Please design the carrying handle of a toy robot 350 mm tall. It goes on the flat rear wall of the chest, and a child lifts the robot by it with a finger or two.

Datum: the point on the wall midway between two posts, x across, z up. The posts lie at x = ±28, z = 0, with 2.1 mm pilots for 2.6 mm tapping screws (heads 4.9 mm). The wall is flat to x = ±32 at that height. Between the posts sits a back cover, 48.6 mm wide and 19 mm deep, which reaches up to z = 20. It must come off with the handle in place. Leave at least 14 mm above it for a finger; the wall is scooped out there.

The safety test pulls upward at the middle of the grip with 90 N. Indoor use. We need 100,000 a year, at toy cost.

The handle has to straddle the cover, so it is a loop with two legs, open at the bottom. The legs' inner faces stand 48.8 mm apart, which would clear a cover of 48.6 mm by 0.1 mm a side. That is too little: the handle can shift 0.15 mm on its screws, and both mouldings vary, so a leg can bear on the cover and bind it. The legs have no wall to spare beside their screw wells, so the cover's designer is asked to narrow the cover to 48.2 mm. That gives 0.3 mm a side: 0.15 for the shift, and as much for the mouldings. The grip's underside is at z = 35.3, 15 mm above the cover.

Moulded ABS suits the volume. A solid bar would sink and cool slowly, so the section is a channel, open to the back, with walls and floor of about 2 mm. It draws straight off the tool.

The bar is 7.2 mm high. It is 7.5 mm deep at the screws and slims to 4.2 mm at the grip. If the grip's ends were free hinges, 90 N x 56 mm / 4 = 1,260 N·mm on about 33 mm³ would give 38 MPa. ABS yields at about 40, and the corners take part of the moment, so it should hold; the pull test must confirm it.

Each screw head sits in a 5.4 mm well, which cuts into the channel's walls and leaves 2 mm of floor. A 5 mm well would be too tight: the head would have 0.05 mm a side, but the screw can stand 0.15 mm off centre in its 2.9 mm hole, and the head would then jam against the wall. At 5.4 mm the head has 0.25 mm a side. That leaves about 0.7 mm of wall at the well's mouth, which will do, since the floor alone can carry the pull: 45 N on 2 x (7.2 - 2.9) = 8.6 mm² is 5 MPa. The model below doesn't include the cover.

The part in CadQuery (millimetres):

```python
"""Handle. The brief's datum lies at (0, 0, 268) here; y = 0 is the wall, and the handle stands off it toward +y."""

import math
import cadquery as cq


def tan(degrees):
    return math.tan(math.radians(degrees))


def both(points):
    """A whole outline from its half at positive u."""
    return [*points, *((-p[0], *p[1:]) for p in points[::-1] if p[0])]


SCREW_HOLE = 2.9
HANDLE_SCREWS, HANDLE_TOP, HANDLE_BAR = [(28, 268), (-28, 268)], 310.5, 7.2
HANDLE_DEEP, HANDLE_SLIM = 7.5, 4.2  # at its screws and at the grip
BACK = cq.Vector(0, 1, 0)


def outline(points, y, grow=0):
    """A polygon of (x, z, corner radius) at depth y, grown all round, its corners rounded."""
    corners = [cq.Vector(x, y, z) for x, z, _ in points]
    ends, edges = [], []
    for k, p in enumerate(corners):
        r = points[k][2]
        na = BACK.cross(p - corners[k - 1]).normalized()
        nb = BACK.cross(corners[(k + 1) % len(corners)] - p).normalized()
        centre = p - (na + nb) * (r / (1 + na.dot(nb)))
        ends.append([centre + n * (r + grow) for n in (na, (na + nb).normalized(), nb)])
    for k, end in enumerate(ends):
        edges.append(cq.Edge.makeThreePointArc(*end))
        edges.append(cq.Edge.makeLine(end[-1], ends[(k + 1) % len(ends)][0]))
    return cq.Wire.assembleEdges(edges)


def tiers(points, steps):
    """A solid through one outline at several depths: steps are (y, grown by)."""
    return cq.Workplane(obj=cq.Solid.makeLoft([outline(points, y, grow) for y, grow in steps], True))


def make_handle():
    """A loop of channel section, open to the back and deepest where it is screwed on."""
    x = HANDLE_SCREWS[0][0]
    loop = both([(x + HANDLE_BAR / 2, 258.5, 3), (x + HANDLE_BAR / 2, 273, 30), (x + HANDLE_BAR / 2 - 1, HANDLE_TOP, 10)])
    window = both([(x - HANDLE_BAR / 2, 250, 1), (x - HANDLE_BAR / 2, HANDLE_TOP - HANDLE_BAR, 3.6)])
    flank = (
        cq.Workplane("YZ")
        .polyline([
            (-1, 250), (HANDLE_DEEP, 250), (HANDLE_DEEP, 273),
            (HANDLE_SLIM, 286), (HANDLE_SLIM, HANDLE_TOP + 2), (-1, HANDLE_TOP + 2),
        ])
        .close()
        .extrude(40, both=True)
        .edges(cq.selectors.BoxSelector((-1, HANDLE_SLIM - 1, 272), (1, HANDLE_DEEP + 1, 287)))
        .fillet(12)
    )
    opening = tiers(window, [(-1, 0), (HANDLE_DEEP + 1, (HANDLE_DEEP + 2) * tan(1))])
    channel = tiers(loop, [(2, -2.1), (HANDLE_DEEP + 1, -1.95)]).cut(
        tiers(window, [(1, 2.15), (HANDLE_DEEP + 2, 2)])
    )
    screw = (
        cq.Workplane("XY")
        .polyline([
            (0, -1), (SCREW_HOLE / 2, -1), (SCREW_HOLE / 2, 2),
            (2.7, 2), (2.78, HANDLE_DEEP + 1), (0, HANDLE_DEEP + 1),
        ])
        .close()
        .revolve(360, (0, 0), (0, 1))
    )

    handle = (
        tiers(loop, [(0, -0.8), (0.8, 0), (HANDLE_DEEP + 1, -0.15)])
        .intersect(flank)
        .cut(opening)
        .cut(channel)
    )
    for u, v in HANDLE_SCREWS:
        handle = handle.cut(screw.translate((u, 0, v)))
    return handle


result = make_handle()
```
